- The moving link between a servo and a robot's lower leg. Datum: the servo's output axis, and the outer face of its horn.
- Drive side: a 24 mm nylon horn with pilots for 2.2 mm screws on a 16.7 mm circle. Its central screw has a 5 mm head and is driven from outside.
- Idle side, same axis: a ball bearing, 8 mm outside, put in last from outside. Fixed stops lie 47.9 and 50.8 mm from the horn's face; the link must not bind between them.
- Lower leg: a hub seats 28 mm below the axis and 19 mm to one side. It has a 7.8 mm pilot, 1.2 mm long, and M2 threads on a 16.7 mm circle.
- On the hub's side, the servo's holder and a rubber pad on it reach 26.3 mm from the axis.
- Loads: 0.94 N m at stall; 11 N in any direction at the sole, 112 mm below the axis.
- 1,800 needed each year.

Two cheeks and a web make a U that straddles the servo, so I laser cut it from 1.5 mm 5052-H32 and bend both cheeks up at a 1.5 mm inside radius.

The inside is 48.4 mm wide. With the drive cheek on the horn, the idle cheek has 0.5 mm to the inner stop and 0.9 mm to the outer one. The bends' error goes into that float, and the servo isn't squeezed.

The cheeks are 24 mm wide and lean 45° to bring the axis 19 mm to one side of the hub. The web's nearest edge passes 27.4 mm from the axis, 1.1 mm clear of the pad on the servo's holder.

Both cheeks have the 8 mm bore and four 2.3 mm holes, so either could take horn or bearing. The bores are reamed in line, with a lead-in outside, and plugged while the part is anodised. At stall, two horn screws carry 0.94 / 0.0167 = 56 N each.

The part in FreeCAD (millimetres):

```python
"""Offset bracket. The origin is in the middle of the web's outer face, where the hub seats; z points up, and y runs along the servo's output axis."""

import math
import FreeCAD as App
import Part
from FreeCAD import Vector

M2_CLEAR = 2.3
EDGE_BREAK = 0.3
PATTERN_BORE, PATTERN_R = 8, 8.35
SHEET_T, BEND_R = 1.5, 1.5
BEND_OUT = BEND_R + SHEET_T
BEARING_D = 8
CHEEK_SEAT = BEARING_D
ARM_W, ARM_SLANT, ELBOW_R = 24, 45, 12
PIVOT_BACK, PIVOT_UP = 19, 28  # the servo's output axis, from the middle of the web's outer face
BRACKET_GAP = 48.4  # the idle cheek stands 0.5 off the inner stop and 0.9 off the outer one
BRACKET_W = BRACKET_GAP + 2 * SHEET_T


def pattern(depth, bore=PATTERN_BORE):
    """The pattern for horn and hub: a bore with four screw holes round it."""
    holes = [Part.makeCylinder(bore / 2, depth)]
    for i in range(4):
        a = math.radians(90 * i)
        holes.append(Part.makeCylinder(M2_CLEAR / 2, depth, Vector(PATTERN_R * math.cos(a), PATTERN_R * math.sin(a), 0)))
    return Part.makeCompound(holes)


def rounded(before, corner, after, radius):
    """The start, middle and end of the arc that rounds a corner."""
    a, b = (before - corner).normalize(), (after - corner).normalize()
    half = a.getAngle(b) / 2
    setback = radius / math.tan(half)
    middle = (a + b).normalize() * (radius / math.sin(half) - radius)
    return corner + a * setback, corner + middle, corner + b * setback


def cheek_outline():
    """The bracket from the side: x across the web, z up from its outer face. The arm leans back to the servo's output axis."""
    half, slant = ARM_W / 2, math.radians(ARM_SLANT)
    point = lambda x, z: Vector(x, -BRACKET_W, z)
    arm = lambda x, side: point(x, PIVOT_UP + (side * half / math.cos(slant) - x - PIVOT_BACK) * math.tan(slant))
    tip = lambda side: point(-PIVOT_BACK + side * half * math.sin(slant), PIVOT_UP + side * half * math.cos(slant))
    end = point(-PIVOT_BACK - half * math.cos(slant), PIVOT_UP + half * math.sin(slant))
    left, right = point(-half, 0), point(half, 0)
    elbow = rounded(right, arm(half, 1), tip(1), ELBOW_R)
    inner = rounded(tip(-1), arm(-half, -1), left, BEND_R)
    edges = [
        Part.LineSegment(left, right),
        Part.LineSegment(right, elbow[0]),
        Part.Arc(*elbow),
        Part.LineSegment(elbow[2], tip(1)),
        Part.Arc(tip(1), end, tip(-1)),
        Part.LineSegment(tip(-1), inner[0]),
        Part.Arc(*inner),
        Part.LineSegment(inner[2], left),
    ]
    return Part.Face(Part.Wire([e.toShape() for e in edges]))


def bent_block(width, bottom, radius):
    """A long block along x with its two lower edges rounded."""
    block = Part.makeBox(2 * BRACKET_W, width, 2 * BRACKET_W, Vector(-BRACKET_W, -width / 2, bottom))
    bends = [
        e for e in block.Edges
        if abs(e.CenterOfMass.z - bottom) < 0.01 and abs(abs(e.CenterOfMass.y) - width / 2) < 0.01
    ]
    return block.makeFillet(radius, bends)


bracket = bent_block(BRACKET_W, 0, BEND_OUT).cut(bent_block(BRACKET_GAP, SHEET_T, BEND_R))
bracket = bracket.common(cheek_outline().extrude(Vector(0, 2 * BRACKET_W, 0)))

# the horn's screws in one cheek, the F693ZZ bearing in the other
cheek_holes = pattern(2 * BRACKET_W, bore=CHEEK_SEAT)
cheek_holes.Placement = App.Placement(Vector(-PIVOT_BACK, BRACKET_W, PIVOT_UP), App.Rotation(Vector(1, 0, 0), 90))
bracket = bracket.cut(cheek_holes)
bracket = bracket.cut(pattern(SHEET_T))

for s in (-1, 1):
    bracket = bracket.cut(Part.makeCone(
        CHEEK_SEAT / 2 + EDGE_BREAK, CHEEK_SEAT / 2, EDGE_BREAK,
        Vector(-PIVOT_BACK, s * BRACKET_W / 2, PIVOT_UP), Vector(0, -s, 0),
    ))  # the bearing's lead-in

result = bracket.removeSplitter()
Part.show(result)
```
